Four of these carry the floating shell of a robotic mower and bring it back to centre after a bump. Together they should resist with about 3 N for each millimetre, over 5 mm in any level direction. Heights count from the underside of the foot. The foot stands in a round well of 17.4 mm. A cap with a 13.5 mm hole closes the well: at the rear 4 mm up, so the foot is held, at the front 10 mm up, so the post can rise 6 mm when the nose is lifted. There a sensor under the well looks for a 6 x 3 mm magnet. The shell snaps on by a socket centred 30 mm up, with a bore just over 10 mm and an 8.4 mm throat below it. Outdoors all year; 80,000 a year.

Spring, ball joint and magnet holder can be one piece of rubber. EPDM stands weather and ozone, and it can be squeezed through the socket's throat.

Stiffness goes with the fourth power of the diameter, so that size matters most. A 13 mm shaft in 70 Shore should give about 0.75 N/mm a post; this is an estimate, to be measured, and hardness can trim it.

The foot is 17 mm across and 4 mm thick, which fills the space under a rear cap and catches a front one after its 6 mm rise. The shaft stays straight up to 18 mm, so that it slides through the cap during the rise. Then it narrows to a neck of 6.4 mm under a 10 mm ball, which lets the socket tilt as the post bends.

The pocket in the foot is 5.6 mm across and 3 mm deep, so it grips the 6 mm magnet without glue. The rear posts keep the empty pocket, and one mould serves all four.

CAD program (CadQuery, mm):

```python
"""Shell post."""

import math
import cadquery as cq

POST_FOOT_D = 17
POST_FOOT_T = 4
POST_L = 30
POST_BALL_D = 10
POST_D = 13  # in rubber of 70 Shore, the four centre the shell with 3 N a millimetre


def polar(r, degrees):
    return r * math.cos(math.radians(degrees)), r * math.sin(math.radians(degrees))


r, foot = POST_BALL_D / 2, POST_FOOT_D / 2
neck = polar(r, -50)
stalk = (
    cq.Workplane("XZ")
    .moveTo(0, 3)
    .lineTo(2.8, 3)
    .lineTo(2.8, 0)
    .lineTo(foot, 0)
    .lineTo(foot, POST_FOOT_T)
    .lineTo(POST_D / 2, POST_FOOT_T)
    .lineTo(POST_D / 2, 18)
    .lineTo(neck[0], POST_L + neck[1])
    .threePointArc((r, POST_L), (0, POST_L + r))
    .close()
    .revolve(360, (0, 0, 0), (0, 1, 0))
)

result = stalk
```
